- Leads a cable bundle through the hollow drive of a robot's forearm, so that no cable touches the fast parts.
- Datum: the drive's output face, which turns with the forearm. The tube turns with it.
- Output face: three M4 threads on a 47 circle, for cap screws with heads 7 across. The forearm leaves a round space 62 across in front of it.
- Behind it the drive's bore is 36 across and turns at up to 3060 rpm. It ends 77.5 behind the datum. Four screw heads on that end spin with it: they reach 80.5 behind the datum and leave a circle 38.5 across free between them.
- Bundle: seven cables and air tubes, 19 across, twisting by up to 170° each way.
- Some grease; 400 a year.

Cables twist against this tube while the drive spins 1 mm outside it. Acetal is smooth on the cables' jackets and, should the tube ever touch the steel, rubs without cutting. It is turned from thick tube and drilled.

In the 36 mm bore I make it 34 outside and 30 inside. That leaves a 1 mm gap to the spinning part, 2 mm of wall, and a bore 11 mm wider than the bundle, so it can twist.

The tube reaches 82 mm back, 4.5 mm past the end of the spinning bore and 1.5 mm past the screw heads on it, so a cable that bends away there still lies on plastic. A flange 58 across and 4 thick holds it on the output face by three screws. It stays 2 mm inside the forearm's space. The end corners are chamfered 0.5 mm.

The model, in OpenSCAD:

```openscad
// J4 guard tube.

$fn = 96;
eps = 0.01;

J4_TUBE_LONG = 82;
tube_r = 17;
bore_r = 15;
flange_r = 29;
flange_t = 4;
c = 0.5;  // breaks the four end corners of the turned profile

// flange screws
screw_circle = 47;
screw_count = 3;
screw_clear = 4.5;  // M4

module blank() {
    rotate_extrude()
        polygon([
            // outside
            [tube_r - c, -J4_TUBE_LONG],
            [tube_r, -J4_TUBE_LONG + c],
            [tube_r, 0],
            [flange_r, 0],
            [flange_r, flange_t - c],
            [flange_r - c, flange_t],
            // inside
            [bore_r + c, flange_t],
            [bore_r, flange_t - c],
            [bore_r, -J4_TUBE_LONG + c],
            [bore_r + c, -J4_TUBE_LONG]
        ]);
}

module flange_screws() {
    for (k = [0 : screw_count - 1])
        rotate([0, 0, 360 * k / screw_count])
            translate([screw_circle / 2, 0, -eps])
                cylinder(d = screw_clear, h = flange_t + 2 * eps);
}

difference() {
    blank();
    flange_screws();
}
```
